- Joins the top of a removable 0.85 kg camera box to a drone's nose. It stays on the box when that comes off.
- Datum: middle of the nose mount's top face; x forward, z up.
- In that face: two M4 threads at y = ±18, 9 mm deep.
- The box's rear wall, 1.2 mm thick, stands at x = 6. Inside the box, against that wall, a beam has M3 threads at y = −34, 0 and 34, z = 7.5.
- The aircraft's nose ends at x = −6.
- The box's foot hangs on two buttons at z = −34.5. To release them it lifts 8 mm.
- Only the box-to-nose screws may be undone in the field, from above, with a hex key.
- Load: 17 N down in a 2 g touchdown, about 75 mm ahead of the wall.
- 80 a year, outdoors.

The load tips the box forward: 17 × 0.075 = 1.3 N m. Over the 42 mm between the buttons and the upper screws that pulls the hook with about 30 N. The force is small, but the joint is opened often, so I mill the piece from 6061 and anodise it.

It is a bar 84 mm long, 15 high and 11.5 thick. Its front lies flat on the box's wall, and its back stays 0.5 mm clear of the nose.

Two upright 4.5 mm holes take the M4 screws. Their 8 mm counterbores sink the heads and leave 8 mm of metal to clamp. A hex key reaches them from above.

The three M3 screws enter from behind, in counterbores 3.5 mm deep that hide their 3 mm heads. They can't be reached while the box is fitted, so only the right two screws get undone.

CAD program (CadQuery, mm):

```python
"""Payload hook."""

import cadquery as cq

MOUNT = (12, 84, 50)
HOOK_H = 15
HOOK_T = 11.5
HOOK_SCREW_Y = 18
HOOK_BACK_Y = (-34, 0, 34)
HOOK_GRIP = 8
CLEAR = {2: 2.4, 2.2: 2.6, 2.5: 2.9, 2.9: 3.3, 3: 3.4, 4: 4.5}
SIDES = (1, -1)

HOOK_TOP = [(0, side * HOOK_SCREW_Y) for side in SIDES]
HOOK_BACK = [(0, y) for y in HOOK_BACK_Y]

top = cq.Workplane("XY", origin=(0, 0, HOOK_H))
back = cq.Workplane("ZY", origin=(MOUNT[0] / 2 - HOOK_T, 0, HOOK_H / 2))

result = (
    cq.Workplane("XY", origin=((MOUNT[0] - HOOK_T) / 2, 0, 0))
    .box(HOOK_T, MOUNT[1], HOOK_H, centered=(True, True, False))
    .edges("|Z")
    .fillet(1)
    .copyWorkplane(top)
    .pushPoints(HOOK_TOP)
    .cboreHole(CLEAR[4], 8, HOOK_H - HOOK_GRIP)
    .copyWorkplane(back)
    .pushPoints(HOOK_BACK)
    .cboreHole(CLEAR[3], 6.5, HOOK_T - HOOK_GRIP)
)
```
